Removable covers on the rear body of a cargo drone are held along their edges by M3 screws. Each screw needs an anchor that stays on the fixed shell when the cover is off.

- The fixed shell is ASA. Shell and cover are both 1.9 mm thick and lie flush. Their inner faces curve to a radius of about 450 mm.
- The screw axis passes through the cover, 8.5 mm from the edge of the fixed shell.
- The screw is M3 × 10; its tip reaches 8 mm below the inner face of the cover.
- Suction on the cover pulls each screw with about 20 N.
- The covers come off at every service, so the thread must last.
- Rain, salt air and surfaces at 60 °C.
- 240 a year.

The anchor has to reach from the fixed shell to a screw 8.5 mm beyond its edge, so it is a small cantilever: 12 mm wide and 22 mm long. The last 8.5 mm is bonded under the shell. There 20 N at a lever of 12.75 mm gives 1.8 MPa of peel stress at the far end. The direct load presses the tab against the shell and takes off 0.2 MPa, which leaves 1.6 MPa, and epoxy carries that.

Its back is crowned to a 450 mm radius. A flat back, square to the screw, would touch the shell at the bonded end and stand off by 0.3 mm at the screw, and the glue line would be uneven.

A thread cut in resin would wear, so a metal M3 insert 4 mm long goes into a 4.1 mm hole from behind. The hole narrows to 3.4 mm above it, and the screw pulls the insert against that shoulder. The depth of 7.5 mm lets the screw pass right through the insert. Resin printing gives the curved back without a mould.

The part in OpenSCAD (millimetres):

```openscad
// Rear tab. The origin lies on the screw axis, on the crowned back; z points out through the cover, and y toward the fixed shell.

$fn = 96;

CLEAR = 3.4;  // M3, ISO 273 medium
TAB_LENGTH = 22;
TAB_WIDTH = 12;
TAB_DEPTH = 7.5;
REAR_TAB_R = 450;
eps = 0.01;

// A round boss or hole from z0 to z1.
module disc(d, z0, z1) {
    translate([0, 0, z0])
        cylinder(d = d, h = z1 - z0);
}

// A block between two values on each axis.
module slab(x, y, z) {
    translate([x[0], y[0], z[0]])
        cube([x[1] - x[0], y[1] - y[0], z[1] - z[0]]);
}

// The cap of a sphere of radius r, with its top at the origin, wide enough to cover the tab.
module crown(r) {
    rotate_extrude()
        polygon(concat(
            [[0, -TAB_DEPTH - 1]],
            [[TAB_LENGTH, -TAB_DEPTH - 1]],
            [for (x = [TAB_LENGTH : -1 : 0]) [x, sqrt(r * r - x * x) - r]]
        ));
}

difference() {
    intersection() {
        slab([-TAB_WIDTH / 2, TAB_WIDTH / 2], [-5, TAB_LENGTH - 5], [-TAB_DEPTH, 1]);
        crown(REAR_TAB_R);
    }
    disc(CLEAR, -TAB_DEPTH - eps, 1);
    disc(4.1, -TAB_DEPTH - eps, 4 - TAB_DEPTH);  // M3 x 4 insert, bonded from behind
}
```
